A toy's axle may turn forward only, and this part locks it. It hangs on a 2 mm rod, 31.3 mm above the axle. As the toy walks, the rod leans from 10° behind the axle to 20° ahead of it; places and angles here are given with the rod straight above. On the axle sits a ratchet 2 mm thick and 30 mm across, with 20 teeth 2.5 mm deep; their steep faces are radial and look backward at the top. Two side plates join the part to keep it in line with the teeth. Measured forward and down from the rod, they have screw holes at (17.5, 14.5) and (22, 24), and a slot for a flat wooden key, 4 × 2.5 mm and rising forward at 30°, at (22, 34). The axle's grip gives way at 42 N mm, which caps the load. It should re-engage by itself, without a spring, when the toy stands on its wheels. 40,000 a year, two per toy.

With no spring allowed, gravity must close it, so nearly all the body lies ahead of the rod and falls toward the teeth. Its centre of gravity is 14 mm ahead of the rod and 17 mm below it; with the rod leaning 20° forward it is still 7 mm ahead. It is laser-cut from 2.5 mm plywood, 0.5 mm thicker than the ratchet, so side plates on its faces leave the teeth free.

The nose meets the ratchet 31° above the axle, 12.8 mm from its centre. There the tooth's push passes 3.3 mm from the rod, on the side that pulls the nose deeper. The load is 42 / 12.8 = 3.3 N, light for a neck about 7 mm wide.

Below the nose the edge keeps 1.5 mm off the tooth tips, so only the nose touches. A round head of 6 mm radius surrounds the 2.3 mm rod hole.

The screw holes are 1.8 mm, for 2.3 mm tapping screws to bite. The key's slot takes a waist of 5.6 mm, wider than the key's ends, so the side plates shut the key in.

The model, in FreeCAD:

```python
"""Pawl. Nearly all its weight hangs ahead of the rod, so it falls back into the teeth without a spring."""

import FreeCAD as App
import Part
from FreeCAD import Vector
from math import cos, pi, radians, sin

PLY = 2.5
SLOT_PLAY, SLOT_BOW = 0.2, 0.5  # round the key, and the arch at each end of its slot
PILOT = 1.8
RUNNING_HOLE = 2.3
PAWL_DROP = 31.3  # from each pawl rod down to its axle
TEETH, RATCHET_R, TOOTH_DEPTH = 20, 15, 2.5
NOSE_ANGLE = 31  # above the axle, where the load draws the nose into the teeth
NOSE_SLACK = 3  # degrees that the wheel has rolled on since the last click
PAWL_HEAD_R, PAWL_HEAD_ARC = 6, (55, -75)  # the round head, and the angles at which the neck leaves it
PAWL_CLEAR = 1.5  # over the teeth, below the nose
PAWL_BACK = [Vector(17, -8, 0), Vector(22.5, -14.5, 0), Vector(26.5, -23.5, 0), Vector(28, -32, 0), Vector(28, -36.5, 0)]
PAWL_HEEL = [Vector(22.5, -40, 0), Vector(13, -42, 0)]
PAWL_THROAT = [Vector(10.5, -15.5, 0), Vector(8.5, -9.5, 0)]
PAWL_SCREWS = [Vector(17.5, -14.5, 0), Vector(22, -24, 0)]
PEG_AT = Vector(22, -34, 0)
PEG_SLOPE = 30
PEG_WAIST = 5.6  # its width in the middle layer, by which the side plates shut it in


def polar(r, angle, centre=Vector(0, 0, 0)):
    return centre + Vector(r * cos(radians(angle)), r * sin(radians(angle)), 0)


def extruded(curves):
    """One layer's thickness of the outline that the curves close, from z = 0 up."""
    wire = Part.Wire([curve.toShape() for curve in curves])
    return Part.Face(wire).extrude(Vector(0, 0, PLY))


def bowed_slot(length, width=PLY + SLOT_PLAY):
    """Its straight sides lie along x, and its ends are arched."""
    x, y = length / 2, width / 2
    curves = []
    for way in (1, -1):
        start, end = Vector(way * x, -way * y, 0), Vector(way * x, way * y, 0)
        curves.append(Part.LineSegment(Vector(-way * x, -way * y, 0), start))
        curves.append(Part.Arc(start, Vector(way * (x + SLOT_BOW), 0, 0), end))
    return extruded(curves)


def pawl_fastenings(screw_hole, peg_width):
    """The two screw holes and the peg's slot of one layer."""
    slot = bowed_slot(peg_width + SLOT_PLAY)
    slot.Placement = App.Placement(PEG_AT, App.Rotation(Vector(0, 0, 1), PEG_SLOPE))
    return [Part.makeCylinder(screw_hole / 2, PLY, at) for at in PAWL_SCREWS] + [slot]


axle, clear = Vector(0, -PAWL_DROP, 0), RATCHET_R + PAWL_CLEAR
pitch, slack, root = 2 * pi / TEETH, radians(NOSE_SLACK), RATCHET_R - TOOTH_DEPTH
nose_r = root * RATCHET_R * sin(pitch) / (root * sin(slack) + RATCHET_R * sin(pitch - slack))  # on the back of a tooth
top, under = (polar(PAWL_HEAD_R, angle) for angle in PAWL_HEAD_ARC)
relief = [polar(clear, way * NOSE_ANGLE, axle) for way in (-1, 0, 1)]
nose = polar(nose_r, NOSE_ANGLE, axle)
holes = pawl_fastenings(PILOT, PEG_WAIST)

back = Part.BSplineCurve()
back.interpolate(PAWL_BACK)
pawl = extruded([
    Part.Arc(under, Vector(-PAWL_HEAD_R, 0, 0), top),
    Part.LineSegment(top, PAWL_BACK[0]),
    back,
    Part.Arc(PAWL_BACK[-1], *PAWL_HEEL),
    Part.LineSegment(PAWL_HEEL[-1], relief[0]),
    Part.Arc(*relief),
    Part.LineSegment(relief[-1], nose),
    Part.LineSegment(nose, PAWL_THROAT[0]),
    Part.Arc(*PAWL_THROAT, under),
])
pawl = pawl.cut([Part.makeCylinder(RUNNING_HOLE / 2, PLY)] + holes)

result = pawl.translated(Vector(0, 0, -PLY / 2))
Part.show(result)
```
